When a child holds the robot's gears, something must give before the small teeth do. This part sits between the last wheel of the gearbox and the output shaft, and slips.

The shaft has a 3.8 mm square, 2.6 long, under a 7 mm collar. Round it lies the wheel, in PA6, with a recess 14.5 across and 3 deep. Six even notches in the recess's wall are shaped for a nose of 0.5 radius, centred 7.35 from the axis, which then stands 0.6 into the wall. The driving flank rises at 35° to the tangent, the other at 6°. Seen from above, the wheel turns anticlockwise.

Running torque is 21 mN m. Slip should come at about twice that, dry, and thousands of times. Speed is 57 rpm. 50,000 a year.

Slipping thousands of times calls for a spring that doesn't tire and runs dry on PA6. Acetal does both, and one moulding can be hub and springs together.

Three arms grow from a 7.6 hub and curve through 90° at a radius of 6.1. With six notches, all three noses drop in together and share the load evenly. At 43 mN m each carries 43 / (3 x 7.35) = 2 N. The arms are 1.4 thick, which I estimate gives that slip torque; moulding scatter needs a test.

A nose must move in by 0.6 to leave its notch. There is 1.6 between arm and hub, so it never bottoms. Each arm trails its nose, so the wheel pulls on it as it drives.

The square hole is 4.0, an easy fit on the 3.8 shaft. At 2.6 thick the part fills the shaft's square and stays inside the recess.

CAD program (CadQuery, mm):

```python
"""Ratchet."""

import math
import cadquery as cq

CLUTCH_BORE_R = 7.25
NOSE_R = 0.5
NOSE_LIFT = 0.6
NOSE_AT = CLUTCH_BORE_R + NOSE_LIFT - NOSE_R
RATCHET_T = 2.6
SHAFT_SQUARE = 3.8


def polar(radius, degrees):
    return radius * math.cos(math.radians(degrees)), radius * math.sin(math.radians(degrees))


def make_ratchet():
    """Three springy arms. Their noses slip out of the notches at about twice the running torque."""
    arm_r, arm_t, span = 6.1, 1.4, -90
    inner_r, outer_r = arm_r - arm_t / 2, arm_r + arm_t / 2
    arm = (
        cq.Workplane("XY")
        .moveTo(inner_r, 0)
        .lineTo(outer_r, 0)
        .threePointArc(polar(outer_r, span / 2), polar(outer_r, span))
        .lineTo(*polar(inner_r, span))
        .threePointArc(polar(inner_r, span / 2), (inner_r, 0))
        .close()
        .extrude(RATCHET_T)
    )
    root = (
        cq.Workplane("XY")
        .center(*polar((arm_r + 3) / 2, span))
        .slot2D(arm_r - 3 + arm_t + 0.2, arm_t + 0.2, span)
        .extrude(RATCHET_T)
    )
    nose = (
        cq.Workplane("XY")
        .center((arm_r + NOSE_AT) / 2, 0)
        .slot2D(NOSE_AT - arm_r + 2 * NOSE_R, 2 * NOSE_R)
        .extrude(RATCHET_T)
    )
    arm = arm.union(root).union(nose)

    part = cq.Workplane("XY").circle(3.8).extrude(RATCHET_T)
    for angle in (0, 120, 240):
        part = part.union(arm.rotate((0, 0, 0), (0, 0, 1), angle))
    square = cq.Workplane("XY").rect(SHAFT_SQUARE + 0.2, SHAFT_SQUARE + 0.2).extrude(RATCHET_T)
    return part.cut(square)


result = make_ratchet()
```
